Four folding arms carry a quadcopter's motors, and this is the lower half of each; one shape must serve left and right, so 12,000 are needed a year. Take the pivot axis and the joint plane with the upper half as datum. The root turns on a 6 mm sleeve over a frame floor 15 mm below the plane. Two sprung teeth rise 1.65 mm from that floor, 4.6 to 9.2 mm either side of the pivot across the arm, 3.8 mm wide with 40° flanks; they must lock every open arm and lightly hold the front pair folded, 97.3° to either hand. A speed controller, 66 × 15 × 1.6 mm, lies with its underside 3.5 mm below the plane and has holes 24 and 82 mm out. Three plugs, 3.6 mm thick and 18 mm long, join it to the motor; they lie on the joint plane at a pitch of 4.6 mm, centred 108 mm out, and must be held. Its two 2.2 mm supply leads are gripped in the root and leave, with a signal lead, through the root's back. The motor's base is 141 mm out and 6 mm above the plane, with M3 threads 4.6 mm deep on 16 and 19 mm spacings. A hand may press down there with 50 N.

Stiffness at low mass points to a thin shell in PA6-GF30, injection moulded and gated at the tip so that the fibres lie along the arm.

The walls are 1.4 mm. Just outside the root, 14 mm from the pivot, the hand's load makes 50 × 127 = 6,350 N mm. Even without help from the upper half, the open edge sees about 46 MPa there. The shell tapers faster than the moment falls, so the worst place is further out: 95 mm from the pivot it is only 7.7 mm deep, with a section modulus of about 39 mm³, and 50 × 46 = 2,300 N mm makes about 59 MPa. That is a little over half of the 110 MPa or so that the moist material bears, so the arm holds.

The underside of the root has two deep grooves for the open position. Notches only 0.3 mm deep lie at 97.3° to both hands, so one mould serves every corner. A pad inside backs the deep grooves, which would otherwise all but cut through the floor.

Tubular bosses at 24 and 82 mm support the controller and take screws from below, with their heads sunk. Four more bosses seat M3 × 12 motor screws 1.8 mm under the joint. That leaves 12 - 1.8 - 6 = 4.2 mm in the motor's thread.

CAD program (FreeCAD, mm):

```python
"""Arm bottom. The pivot is the z axis, the arm runs along +x, and the joint plane lies at z = 17."""

import math
import FreeCAD as App
import Part
from FreeCAD import Vector

SIDES = (1, -1)
DRAFT = 1
FLOOR = 2
CLEAR = 2.5
POCKET = 4.8
TUBE = 7.2
SEAT = 1.8
ARM = 141
ARM_WALL, ARM_SPLIT = 1.4, 17
ROOT_R, ROOT_Z = 14, (2.15, 26.8)
PAD_R, PAD_Z = 15.5, (12, 23)
ARM_ROWS = [(0, 13.2, 26.3, 12.3, 2.5, 8), (22, 13.2, 26.3, 12.3, 2.5, 8), (72, 11.7, 25, 10.7, 7.3, 7), (128, 10, 22.8, 9.2, 12.2, 6.6), (138, 10, 22.7, 9.2, 12.3, 6.6)]
ARM_SCREWS = (24, 82)
FRONT_FOLD = 97.3
SLEEVE_D = 6
PIVOT_BORE = SLEEVE_D + 0.1
PIVOT_BOSS = 9.4
LOCK_WIDTH, LOCK_SPAN, LOCK_TOP, LOCK_RAMP = 3.8, (4.6, 9.2), 3.65, 40  # the sprung teeth: width along the arm, reach to each side of the pivot, height of the crest, angle of the flanks from upright
LOCK_NOTCH = 0.3  # depth of the notches that keep a front arm folded, and the rear arm behind it
MOTOR_HOLES = [(r * math.cos(math.radians(a)), r * math.sin(math.radians(a))) for r, a in ((8, 45), (9.5, 135), (8, 225), (9.5, 315))]  # 16 x 19, M3
MOTOR_SEAT = 15.2
BULLET, BULLET_X, BULLET_PITCH = (3.6, 18), 108, 4.6  # three plugs between two combs join each motor to its speed controller
GRIP_X, GRIP_Z, GRIP_GAP, GRIP_HALF = 11, 19, 1.8, 7.5  # two ribs pinch the leads in the root
ESC_Z = 13.5

XY = App.Placement()
YZ = App.Placement(Vector(0, 0, 0), App.Rotation(Vector(0, 1, 0), Vector(0, 0, 1), Vector(1, 0, 0)))


def slope(degrees):
    return math.tan(math.radians(degrees))


def polar(r, degrees):
    return r * math.cos(math.radians(degrees)), r * math.sin(math.radians(degrees))


def both(half):
    """A whole outline from its +x half."""
    back = [(-x, y, r) for x, y, r in half]
    return half + back[::-1]


def outline(corners, z=0, inset=0, plane=XY):
    """A closed wire through corners (x, y, radius), anticlockwise, each edge moved in by its inset."""
    count = len(corners)
    insets = inset if isinstance(inset, list) else [inset] * count
    points = [Vector(c[0], c[1], z) for c in corners]
    ways = [(points[(k + 1) % count] - points[k]).normalize() for k in range(count)]
    ends = []
    for k, (point, corner) in enumerate(zip(points, corners)):
        a, b, before, after = ways[k - 1], ways[k], insets[k - 1], insets[k]
        turn = math.atan2(a.cross(b).z, a.dot(b))
        point = point + (b * before - a * after) * (1 / math.sin(turn))
        radius = corner[2] and max(corner[2] - math.copysign(1, turn) * (before + after) / 2, min(corner[2], 0.8))
        run = radius * math.tan(abs(turn) / 2)
        middle = point + (b - a).normalize() * (radius / math.cos(turn / 2) - radius)
        ends.append([plane.multVec(p) for p in (point - a * run, middle, point + b * run)])
    edges = []
    for k, corner in enumerate(corners):
        if corner[2]:
            edges.append(Part.Arc(*ends[k]).toShape())
        edges.append(Part.LineSegment(ends[k][2], ends[(k + 1) % count][0]).toShape())
    return Part.Wire(edges)


def prism(corners, z0, z1, inset0, inset1):
    """A solid on that outline from z0 to z1, with the inset that it has at each."""
    return Part.makeLoft([outline(corners, z0, inset0), outline(corners, z1, inset1)], True, True)


def drafted(corners, z0, z1, draft=DRAFT):
    """The same, narrowing from z0 to z1 by the draft."""
    return prism(corners, z0, z1, 0, abs(z1 - z0) * slope(draft))


def oblong(x0, x1, y0, y1):
    (x0, x1), (y0, y1) = sorted((x0, x1)), sorted((y0, y1))
    return [(x0, y0, 0), (x1, y0, 0), (x1, y1, 0), (x0, y1, 0)]


def centred(width, length):
    return oblong(-width / 2, width / 2, -length / 2, length / 2)


def peg(x, y, z0, z1, d, draft=0.0, seam=0):
    """A round post, d across at z0, that widens toward z1 by the draft. Its seam faces the given angle."""
    height = abs(z1 - z0)
    if draft:
        post = Part.makeCone(d / 2, d / 2 + height * slope(draft), height)
    else:
        post = Part.makeCylinder(d / 2, height)
    flip = App.Rotation(Vector(1, 0, 0), 180 if z1 < z0 else 0)
    post.Placement = App.Placement(Vector(x, y, z0), App.Rotation(Vector(0, 0, 1), seam) * flip)
    return post


def rib(a, b, root, thick, draft=0.6):
    """A rib whose free edge runs from a to b (x, y, z), and which thickens toward its root at that height."""
    a, b = Vector(*a), Vector(*b)
    along = Vector(b.x - a.x, b.y - a.y, 0).normalize()
    across, ends = along.cross(Vector(0, 0, 1)), []
    for point, way in ((a, -1), (b, 1)):
        grow = abs(root - point.z) * slope(draft)
        foot = Vector(point.x, point.y, root) + along * (way * grow)
        near, far = across * (thick / 2), across * (thick / 2 + grow)
        ends.append(Part.makePolygon([point - near, point + near, foot + far, foot - far, point - near]))
    return Part.makeLoft(ends, True, True)


def lathed(points):
    """A solid of revolution about z from (radius, z) points."""
    profile = Part.makePolygon([Vector(r, 0, z) for r, z in points + points[:1]])
    return Part.Face(profile).revolve(Vector(0, 0, 0), Vector(0, 0, 1), 360)


def tooth_plan(side):
    return oblong(-LOCK_WIDTH / 2, LOCK_WIDTH / 2, side * LOCK_SPAN[0], side * LOCK_SPAN[1])


def tooth(side, top, grow=0):
    """A tooth from the frame's floor to its crest, or the groove for it: ramps on its flanks, draft on its ends."""
    rise = top - FLOOR
    return prism(tooth_plan(side), FLOOR, top, -grow, [rise * slope(angle) - grow for angle in (3, LOCK_RAMP) * 2])


def arm_body(way, wall=0):
    """The upper (way 1) or lower (way -1) half of an arm, less a wall: root, tapering beam and motor pad."""
    split, sections = ARM_SPLIT - way * bool(wall), []
    for x, half, top, top_half, bottom, bottom_half in ARM_ROWS:
        if way > 0:
            corners = [(half, ARM_SPLIT, 0), (top_half, top, 2)]
        else:
            corners = [(bottom_half, bottom, 3), (half - 0.5, bottom + 0.45 * (ARM_SPLIT - bottom), 3), (half, ARM_SPLIT, 0)]
        corners = both(corners)
        insets = [-bool(wall) if a[1] == b[1] == ARM_SPLIT else wall for a, b in zip(corners, corners[1:] + corners[:1])]
        sections.append(outline(corners, x, insets, YZ))
    ends = []
    for x, r, z, floor, seam in ((0, ROOT_R, ROOT_Z[way > 0], 1 if way > 0 else 1.7, 0), (ARM, PAD_R, PAD_Z[way > 0], 1.3 if way > 0 else 1, 180)):
        end = peg(x, 0, split, z - way * wall * floor, 2 * (r - 1.2 * wall), -2, seam)
        rim = max(end.Edges, key=lambda e: way * e.CenterOfMass.z)
        ends.append(end.makeFillet(0.8, [rim]))
    return Part.makeLoft(sections, True, True).fuse(ends).removeSplitter()


def root_slot(way):
    """Where the leads leave the root: wide enough for the whole fold."""
    corners = [(-4, 0, 0), (*polar(22, 118), 0), (-30, 0, 0), (*polar(22, 242), 0)]
    return drafted(corners, ARM_SPLIT - way, ARM_SPLIT + way * 3, draft=3).cut(peg(0, 0, 0, 30, 16))


def lead_grip(way):
    z = GRIP_Z + way * GRIP_GAP / 2
    return rib((GRIP_X, -GRIP_HALF, z), (GRIP_X, GRIP_HALF, z), ROOT_Z[way > 0] - way * 1.4, 1.2)


BULLET_PLACES = [App.Placement(Vector(BULLET_X - BULLET[1] / 2, k * BULLET_PITCH, ARM_SPLIT), YZ.Rotation) for k in (1, -1, 0)]


def bullet_body(grow=0):
    d, length = BULLET
    return lathed([(0, 0), (1.1 + grow, 0), (d / 2 + grow, 2), (d / 2 + grow, length - 2), (1.1 + grow, length), (0, length)])


def bullet_combs(way):
    """Halves of the two ribs that hold the motor's three plugs by their tapered ends."""
    ribs = [rib((x, -8, ARM_SPLIT), (x, 8, ARM_SPLIT), ARM_SPLIT + way * 8, 1.2) for x in (BULLET_X + s * (BULLET[1] / 2 - 1) for s in SIDES)]
    body = arm_body(way, ARM_WALL / 2)
    bullets = [bullet_body(0.03).transformed(at.toMatrix()) for at in BULLET_PLACES]
    return [comb.common(body).cut(bullets) for comb in ribs]


def lock_grooves():
    """Deep grooves lock the open arm; shallow notches, one pair for each side, take the teeth when a front arm is folded."""
    notches = []
    for way in SIDES:
        fold = App.Placement(Vector(0, 0, LOCK_NOTCH + ROOT_Z[0] - LOCK_TOP), App.Rotation(Vector(0, 0, 1), way * FRONT_FOLD))
        notches += [tooth(s, LOCK_TOP, 0.04).transformed(fold.toMatrix()) for s in SIDES]
    return [tooth(s, LOCK_TOP + 0.15, 0.04) for s in SIDES] + notches


arm = arm_body(-1)
arm = arm.cut(arm_body(-1, ARM_WALL))
arm = arm.cut(root_slot(-1))
arm = arm.fuse([peg(0, 0, ARM_SPLIT, ROOT_Z[0] + 1, PIVOT_BOSS, DRAFT), lead_grip(-1), *bullet_combs(-1)]).removeSplitter()
arm = arm.fuse(drafted(centred(LOCK_WIDTH + 2, 2 * LOCK_SPAN[1] + 3.6), ROOT_Z[0] + 1, LOCK_TOP + 1.9, draft=20)).removeSplitter()  # backs the grooves
arm = arm.cut(peg(0, 0, ROOT_Z[0] - 0.5, ARM_SPLIT + 1, PIVOT_BORE, 0.55))
arm = arm.cut(lock_grooves())
for x, floor in zip(ARM_SCREWS, (3.6, 9)):
    arm = arm.fuse(peg(x, 0, ESC_Z, floor, TUBE, DRAFT)).removeSplitter()
    arm = arm.cut([peg(x, 0, ESC_Z - SEAT, 0, POCKET, DRAFT), peg(x, 0, 0, 20, CLEAR)])
for x, y in MOTOR_HOLES:
    outward = math.degrees(math.atan2(y, x))
    arm = arm.fuse(peg(ARM + x, y, ARM_SPLIT, PAD_Z[0] + 1, math.hypot(x, y) + 0.2, DRAFT, outward)).removeSplitter()
    arm = arm.cut([peg(ARM + x, y, MOTOR_SEAT, 10, 5.9, DRAFT), peg(ARM + x, y, 0, 20, 3.2)])

result = arm.removeSplitter()
Part.show(result)
```
